Two 40 mm fans stand side by side at the front of a power supply and blow forward. This part clamps them from behind and ties them to the case. Coordinates in mm: x from the case's centre line, y back from the front plate, z up from the underside.

- Fan axes at x -7.5 and 33, z 20; backs at y 28.8; bores 38; holes 32 apart.
- Six M3 screws arrive from the front. The two at x 8.5 are driven from behind and carry a handle: 40 N each, forward.
- Each fan's leads leave 19.3 left of and 11.8 above its axis. The plug is already fitted. A slit rubber bush, made for a 4.2 mm hole, guards the leads from the sheet's edge.
- Case lips lie at z 0.8 and 39.2, with M3 threads at x -8.5 and 38, y 35.5, top and bottom.
- Outside limits: z 0 and 40, x 53, y 41. From x 43.3 to 51 the case's top and bottom sheets reach forward to y 36.3. At top and bottom, another bracket's flanges lie left of x -30.3 (x -28.3 ahead of y 29.8).
- 20,000 needed yearly.

The clamp needs a flat web behind the fans and flanges that reach the case lips. One pressing of 0.8 mm DC01 steel does both. It is zinc-plated after stamping, so the cut edges are covered too.

Six holes are drawn into tapped M3 collars, which saves loose nuts. The two handle holes are plain, 3.4 mm, for screws from behind. Those holes lie 3.6 mm from the flanges' mid-plane. Over a strip about 12 mm wide, 40 N gives 40 x 3.6 / 1.28 = 113 MPa, below DC01's yield.

The intakes follow the 38 mm bores but are cut off at 34 mm high, to leave a web beside the bends. Short slits across the bends stand by the ends of those flats. A 4.2 mm seat for the leads opens into each intake through a 3 mm mouth: the plug goes through the intake, then the leads slip sideways. Four countersinks in the flanges take the case screws flush.

The model, in FreeCAD:

```python
"""Fan bracket."""

import math
import FreeCAD as App
import Part
from FreeCAD import Vector

WIDTH = 106
HEIGHT = 40
HALF, MID = WIDTH / 2, HEIGHT / 2
SHEET = 0.8
BRACKET_R = 0.4
RELIEF = 1
FLANGE_END = 40.6
CORNER_END = 36
LIP_X = (-49.3, 42.3)
LIP_SCREWS = [(x, 35.5) for x in (-40, -8.5, 38)]
M3_CLEAR, COLLAR = 3.4, 1  # tapped M3 collars
SINK_D, SINK_ANGLE = 5.2, 120  # thin countersunk heads, whose cones end within the outer sheet
FAN_DEPTH = 28
FAN_PITCH = 32
FAN_BORE = 38
FAN_X = (-7.5, 33)
FAN_BACK, WEB_START = SHEET + FAN_DEPTH, -28  # the fan bracket's web and its left end
FAN_HOLES = [(x + dx * FAN_PITCH / 2, MID + dz * FAN_PITCH / 2) for x in FAN_X for dx in (-1, 1) for dz in (1, -1)]
POST_HOLES = FAN_HOLES[2:4]
GUARD_HOLES = [hole for hole in FAN_HOLES if hole not in POST_HOLES]
LEAD_X, LEAD_Z, LEAD_HOLE, LEAD_MOUTH, WEB_END = -19.3, 11.8, 4.2, 3, -31  # where the leads leave a fan, from its axis, and their open seats in its bracket
BEND_RELIEF_PITCH = 20
INTAKE_H, INTAKE_END = 34, 50  # the intakes follow the fans' bores up to the bends

X, Y, Z = Vector(1, 0, 0), Vector(0, 1, 0), Vector(0, 0, 1)


def block(x, y, z):
    """A box between limits."""
    size = [abs(b - a) for a, b in (x, y, z)]
    return Part.makeBox(*size, Vector(min(x), min(y), min(z)))


def disc(x, z, diameter, depth):
    """A cylinder from the web's front into the case."""
    return Part.makeCylinder(diameter / 2, depth, Vector(x, FAN_BACK, z), Y)


def fillet(shape, radius, axis, chosen):
    """Round the edges along an axis whose centres are chosen."""
    edges = [
        e for e in shape.Edges
        if abs(e.tangentAt(e.FirstParameter).dot(axis)) > 0.99 and chosen(e.CenterOfMass)
    ]
    return shape.makeFillet(radius, edges)


gap = SHEET + BRACKET_R + 0.5
root = FAN_BACK + gap

# web and flanges
length = (-30, HALF - gap)
outer = block(length, (FAN_BACK, FLANGE_END), (0, HEIGHT))
outer = fillet(outer, SHEET + BRACKET_R, X, lambda c: c.y < FAN_BACK + 0.01)
inner = block(length, (FAN_BACK + SHEET, FLANGE_END), (SHEET, HEIGHT - SHEET))
inner = fillet(inner, BRACKET_R, X, lambda c: c.y < FAN_BACK + SHEET + 0.01)
channel = outer.cut(inner)

points = [
    (WEB_START, FAN_BACK), (HALF - gap, FAN_BACK), (HALF - gap, CORNER_END), (LIP_X[1] + 0.7, CORNER_END),
    (LIP_X[1] + 0.7, FLANGE_END), (-30, FLANGE_END), (-30, root), (WEB_START, root),
]
outline = Part.Face(Part.makePolygon([Vector(x, y, 0) for x, y in points + points[:1]])).extrude(Z * HEIGHT)
outline = fillet(outline, 0.5, Z, lambda c: abs(c.y - CORNER_END) < 0.01)
outline = fillet(outline, 1, Z, lambda c: c.y > FLANGE_END - 0.01)

# end flange
height = (gap, HEIGHT - gap)
outer = block((HALF - gap, HALF), (FAN_BACK, FLANGE_END), height)
outer = fillet(outer, SHEET + BRACKET_R, Z, lambda c: c.x > HALF - 0.01 and c.y < FAN_BACK + 0.01)
inner = block((HALF - gap, HALF - SHEET), (FAN_BACK + SHEET, FLANGE_END), height)
inner = fillet(inner, BRACKET_R, Z, lambda c: c.x > HALF - SHEET - 0.01 and c.y < FAN_BACK + SHEET + 0.01)
corner = outer.cut(inner)

tab = block((WEB_END, WEB_START), (FAN_BACK, FAN_BACK + SHEET), (MID - INTAKE_H / 2, MID + INTAKE_H / 2))
bracket = channel.common(outline).fuse([corner, tab]).removeSplitter()

depth = gap + 0.3
intake_limits = block((INTAKE_END - WIDTH, INTAKE_END), (FAN_BACK, FAN_BACK + depth), (MID - INTAKE_H / 2, MID + INTAKE_H / 2))
lead_angle = math.degrees(math.atan(LEAD_Z / LEAD_X))
for x in FAN_X:
    intake = disc(x, MID, FAN_BORE, depth)
    # a fan's plug goes through the intake, and its leads sideways into their seat
    seat = disc(x + LEAD_X, MID + LEAD_Z, LEAD_HOLE, depth)
    mouth = Part.makeBox(FAN_BORE / 2, depth, LEAD_MOUTH, Vector(0, 0, -LEAD_MOUTH / 2))
    mouth.rotate(Vector(0, 0, 0), -Y, lead_angle)
    mouth.translate(Vector(x + LEAD_X, FAN_BACK, MID + LEAD_Z))
    bracket = bracket.cut(intake.fuse([seat, mouth]).common(intake_limits))
    # reliefs across the bends
    reliefs = [
        block((rx - RELIEF / 2, rx + RELIEF / 2), (FAN_BACK, FAN_BACK + depth), (z - gap, z + gap))
        for rx in (x - BEND_RELIEF_PITCH / 2, x + BEND_RELIEF_PITCH / 2)
        for z in (0, HEIGHT)
    ]
    bracket = bracket.cut(reliefs)

bracket = bracket.cut([disc(x, z, M3_CLEAR, SHEET) for x, z in POST_HOLES])

# Drawn collars, tapped M3, on the far side of the sheet
bracket = bracket.fuse([disc(x, z, 3 + SHEET, SHEET + COLLAR) for x, z in GUARD_HOLES])
bracket = bracket.cut([disc(x, z, 3, SHEET + COLLAR) for x, z in GUARD_HOLES])

# countersinks in the top and bottom flanges
sink_depth = SINK_D / 2 / math.tan(math.radians(SINK_ANGLE / 2))
for x, y in LIP_SCREWS[1:]:
    for z, inward in ((HEIGHT, -Z), (0, Z)):
        hole = Part.makeCylinder(M3_CLEAR / 2, SHEET, Vector(x, y, z), inward)
        sink = Part.makeCone(SINK_D / 2, 0, sink_depth, Vector(x, y, z), inward)
        bracket = bracket.cut(hole.fuse(sink))

result = bracket.removeSplitter()
Part.show(result)
```
